This is the visible top rim of a twelve-sided table unit; it closes the shell and carries a touch panel and a control board. Heights are from the table, x and y from the unit's centre. The shell's rim is at 36.5 mm, with facets at radius 48.5 outside and 46.5 inside and 12 mm corner rounds. Its posts end at 33 mm, at (±21, 33) and (±31, -24), and 2.2 mm tapping screws stand 4.5 mm out of them. The board's top is at 35.2 mm; its screws, at (±14, 30) and (±14, -31), stand out 4.9 mm. The panel is 1.4 mm thick, 44.2 mm to its facets, with its top at 42 mm. Between it and the board sit a 22 x 39 mm display block at (0, -8), 7 mm touch springs at (±23.5, 17.5), (±7.5, 22) and (0, 35), and 4.2 mm light pipes at (-17.5, 3.5) and (0, -35). The panel's gate stub is at (0, 15). We need 20,000 a year.

Rim, panel seat and board carrier can be one ABS moulding, because every feature opens along the unit's axis. A plain two-plate mould is enough, and the outside is painted.

A 2 mm deck at 38.6 to 40.6 mm supports the panel, which sits in a recess with 0.1 mm of room at its foot and flush at the top. The outside bevels from 48.4 mm radius to 45.2 mm, leaving a 0.8 mm edge round the panel. A 2 mm deep lip drops inside the shell with about 0.2 mm clearance and centres the lid.

Eight 4.6 mm bosses hang from the deck, four down to the posts and four to the board, with 1.75 mm pilots. The post pilots stop 1 mm below the deck's top. The board pilots run through it, and the panel hides them.

Windows pass what sits between panel and board: 8.2 mm for the springs, 4.4 mm for light pipes and gate stub, and 22.3 x 39.3 mm for the display.

The part in CadQuery (millimetres):

```python
"""Bezel. The bevelled rim, and under the panel a deck that carries the control board."""

import math
import cadquery as cq

PILOT = 1.75
PILOT_DEPTH = 6.6
BOSS = 4.6
FACETS, FACET_RADIUS, FACET_ROUND, WALL = 12, 48.5, 12, 2
FOOT_H = 2.2
SHELL_OUTSIDE = [(FOOT_H, 42.6), (3.4, 43.9), (12.4, 47), (13, 47.8), (36.5, FACET_RADIUS)]  # height, radius
RIM = SHELL_OUTSIDE[-1][0]
TOP, BEZEL_KNEE, BEZEL_TOP_RADIUS, BEZEL_LIP = 42, 38.6, 45.2, 2
PANEL_RADIUS, PANEL, DECK = 44.2, 1.4, WALL
PANEL_GATE = (0, 15)  # on the underside
KEYS = [(-23.5, 17.5), (-7.5, 22), (7.5, 22), (23.5, 17.5), (0, 35)]
LAMPS = {"green": (-17.5, 3.5), "white": (0, -35)}
PIPE_FOOT = 4.2
DIGIT_Y = -8
MASK_PLATE = (22, 39)
POSTS = [(-21, 33), (21, 33), (-31, -24), (31, -24)]
POST_TOP = 33
BOARD = 1.6
CONTROL_Z = 33.6
CONTROL_SCREWS = [(-14, 30), (14, 30), (-14, -31), (14, -31)]
TOUCH_SPRING = (7, 0.4)
DRAFT = 1


def peg(x, y, root, tip, d, draft=DRAFT):
    """A drafted round peg, of diameter d at its tip."""
    flare = abs(tip - root) * math.tan(math.radians(draft))
    return (
        cq.Workplane("XZ")
        .polyline([(0, root), (d / 2 + flare, root), (d / 2, tip), (0, tip)])
        .close()
        .revolve(360, (0, 0, 0), (0, 1, 0))
        .translate((x, y, 0))
    )


def faceted(*levels):
    """A twelve-sided body through levels (height, radius to the facets)."""
    outlines = []
    for z, radius in levels:
        outline = (
            cq.Sketch()
            .regularPolygon(radius / math.cos(math.pi / FACETS), FACETS, 180 / FACETS)
            .vertices()
            .fillet(FACET_ROUND + radius - FACET_RADIUS)
            .reset()
        )
        outlines.append(outline.moved(cq.Location(cq.Vector(0, 0, z))))
    return cq.Workplane("XY").placeSketch(*outlines).loft(ruled=True)


DECK_TOP = TOP - PANEL
CONTROL_TOP = CONTROL_Z + BOARD

lip = FACET_RADIUS - WALL - 0.2
bezel = (
    faceted((RIM, FACET_RADIUS + 0.1), (BEZEL_KNEE, FACET_RADIUS - 0.1), (TOP, BEZEL_TOP_RADIUS))
    .union(faceted((RIM - BEZEL_LIP, lip - 0.1), (RIM, lip)))
    .cut(faceted((RIM - BEZEL_LIP, lip - 1.2), (BEZEL_KNEE - 0.6, lip - 1.3), (DECK_TOP - DECK, lip - 2.6)))
    .cut(faceted((DECK_TOP, PANEL_RADIUS + 0.1), (TOP, PANEL_RADIUS + 0.2)))
)

# Bosses and windows
for places, end in ((POSTS, POST_TOP), (CONTROL_SCREWS, CONTROL_TOP)):
    for x, y in places:
        bezel = bezel.union(peg(x, y, DECK_TOP - DECK + 0.1, end, BOSS))
        bezel = bezel.cut(peg(x, y, end, min(end + PILOT_DEPTH, DECK_TOP), PILOT, DRAFT / 2))

deck = cq.Workplane("XY", origin=(0, 0, DECK_TOP))
digits = cq.Workplane("XY", origin=(0, DIGIT_Y, DECK_TOP))
bezel = (
    bezel
    .cut(deck.pushPoints(KEYS).circle(TOUCH_SPRING[0] / 2 + 0.6).extrude(-DECK))
    .cut(
        cq.Workplane("XY", origin=(0, 0, DECK_TOP))
        .pushPoints([*LAMPS.values(), PANEL_GATE])
        .circle(PIPE_FOOT / 2 + 0.1)
        .extrude(-DECK)
    )
    .cut(digits.rect(MASK_PLATE[0] + 0.3, MASK_PLATE[1] + 0.3).extrude(-DECK).edges("|Z").fillet(2))
    .cut(
        cq.Workplane("XY", origin=(0, DIGIT_Y, DECK_TOP))
        .slot2D(MASK_PLATE[0] + 3, 5)  # room for the gate's vestige
        .extrude(-DECK)
    )
)

result = bezel
```
